Near the bow of each hull of our survey boat there is a blind round socket, open toward the other hull. This part forms the socket and keeps the lake out of the hull.

Take the hull's middle plane as datum. The skins are 3.2 mm polyethylene. On the socket's axis their outer faces lie about 60 mm to each side, and they slope about 5 degrees as the bow narrows. The inboard skin has a 44 mm hole and the outboard skin a 12 mm hole on the same axis.

The socket must be at least 38 mm across and 15 mm deep. A push of 100 N into it must not bend one skin alone. It is splashed and stands in the sun. It can only be fixed from outside the hull. We need 40 a year.

A joint to polyethylene that stays tight has to be a weld, so the liner is HDPE too. It is round throughout and is turned from bar.

The head is 43.8 mm across, 0.2 under its hole, and 21 mm long. A 40 mm bore, 17 mm deep, leaves a wall of 1.9 mm and a floor of 4 mm. From the floor an 11.8 mm stay runs on to the outboard skin, so that a push into the socket loads both skins: 100 N on the stay is about 1 MPa.

The whole piece slides in from the inboard side. It is 126 mm long, so on its axis each end stands 3 to 4 mm out of its skin. That gives both fillet welds a shoulder, also where the skin slopes. The stay's outboard end has a blind hole, 6 mm across and 6 deep.

The part in CadQuery (millimetres):

```python
"""Socket liner. The inboard socket, stayed to the outboard side."""

import cadquery as cq

LINER_WALL = 2
SOCKET_D, STAY_D = 44, 12
SOCKET_RIM = 63.5
STAY_END = 62.5
SOCKET_H, SOCKET_DEPTH, STAY_HOLE = 21, 17, (6, 6)
WELD_PLAY = 0.2


def spool(start, end, waist, head, head_l):
    """The outside of the liner: a waist with a head inboard."""
    base = cq.Workplane("XY", origin=(0, 0, start))
    return (
        base.circle((waist - WELD_PLAY) / 2)
        .extrude(end - start)
        .union(base.circle((head - WELD_PLAY) / 2).extrude(head_l, combine=False))
    )


liner = (
    spool(-SOCKET_RIM, STAY_END, STAY_D, SOCKET_D, SOCKET_H)
    .faces("<Z")
    .workplane(origin=(0, 0, -SOCKET_RIM))
    .hole(SOCKET_D - 2 * LINER_WALL, SOCKET_DEPTH)
    .faces(">Z")
    .workplane(origin=(0, 0, STAY_END))
    .hole(*STAY_HOLE)
)

result = liner
```
